The forward video camera of a research drone, 9 g, sits at the very nose of a 2 mm deck, and this part holds it there. Taking the point on the deck below the camera's centre as datum, the camera is 13 mm long and 19 mm wide and high, centred 17 mm up, with an M2 thread in the middle of each side; the deck has 3.2 mm holes on the centre line 14 and 27 mm aft for 2.9 x 9.5 mm tapping screws from below. Spacer screws with 5.7 mm heads stand 3 mm aft and 16 mm to either side, the deck ends 7 mm ahead, and a lead leaves the back of the camera 19 mm above the deck; 60 a year.

At 60 a year and with a 9 g load I sinter this from PA12 powder. It needs no tool, and the nylon takes tapping screws directly.

Two cheeks 2.5 mm thick stand 19 mm apart, so the M2 screws draw them onto the camera through 2.2 mm holes 17 mm up. Outside they measure 24 mm. The spacer screws' heads begin 13.15 mm from the centre line, which leaves about 1 mm each side, so the cheeks can't be thicker by much.

Under the camera the base is 7 mm high, 0.5 mm below the housing. Behind it the base steps up to 11 mm. There the two 2.3 mm pilot holes are 9 mm deep for the 7.5 mm of screw that passes the deck, and 2 mm of nylon closes them. The step starts 1.5 mm behind the camera, and the cheeks slope down there, so the lead has open room above the base.

CAD program (build123d, mm):

```python
"""Camera bracket. Origin on top of the deck, on its centre line, 291 mm aft of the point below the camera's centre; +x runs aft."""

from build123d import *

ON_FLOOR = (Align.CENTER, Align.CENTER, Align.MIN)
TAPPING_PILOT = 2.3
PILOT_DEPTH = 9
PLATE_T = 2
ARM_GAP, AVIONICS_GAP, TOP_GAP = 15, 10, 30
Z_BOTTOM = 129
Z_ARM_DECK = Z_BOTTOM + PLATE_T + ARM_GAP
Z_AVIONICS = Z_ARM_DECK + PLATE_T + AVIONICS_GAP
Z_TOP = Z_AVIONICS + PLATE_T + TOP_GAP
ON_BOTTOM, ON_ARM_DECK, ON_AVIONICS, ON_TOP = (z + PLATE_T for z in (Z_BOTTOM, Z_ARM_DECK, Z_AVIONICS, Z_TOP))
CAMERA_X = -291
CAMERA_Z = 177
CAMERA = (13, 19, 19)
BRACKET_X, BRACKET_L, BRACKET_H, CHEEK_T, BRACKET_SCREWS = -297, 40, 7, 2.5, (-277, -264)

width, axis_z = CAMERA[1] + 2 * CHEEK_T, CAMERA_Z - ON_AVIONICS
with BuildPart() as bracket:
    with BuildSketch(Plane.XZ) as side:
        Polygon((BRACKET_X, 0), (BRACKET_X + BRACKET_L, 0), (BRACKET_X + BRACKET_L, BRACKET_H + 4), (CAMERA_X + 12, BRACKET_H + 4),
                (CAMERA_X + 5, axis_z + 5), (BRACKET_X, axis_z + 5), align=None)
        fillet(side.vertices().group_by(Axis.Y)[-1], 4)
        with Locations((CAMERA_X, axis_z)):
            Circle(1.1, mode=Mode.SUBTRACT)
    extrude(amount=width / 2, both=True)
    with Locations((BRACKET_X, 0, BRACKET_H)):
        Box(2 * (CAMERA_X - BRACKET_X) + CAMERA[0] + 3, CAMERA[1], 2 * axis_z, align=ON_FLOOR, mode=Mode.SUBTRACT)
    with Locations((BRACKET_X, 0, BRACKET_H + 4)):
        Box(2 * BRACKET_L, CAMERA[1], 2 * axis_z, align=ON_FLOOR, mode=Mode.SUBTRACT)
    with Locations(*[(x, 0) for x in BRACKET_SCREWS]):
        Cylinder(TAPPING_PILOT / 2, PILOT_DEPTH, align=ON_FLOOR, mode=Mode.SUBTRACT)

result = bracket.part
```
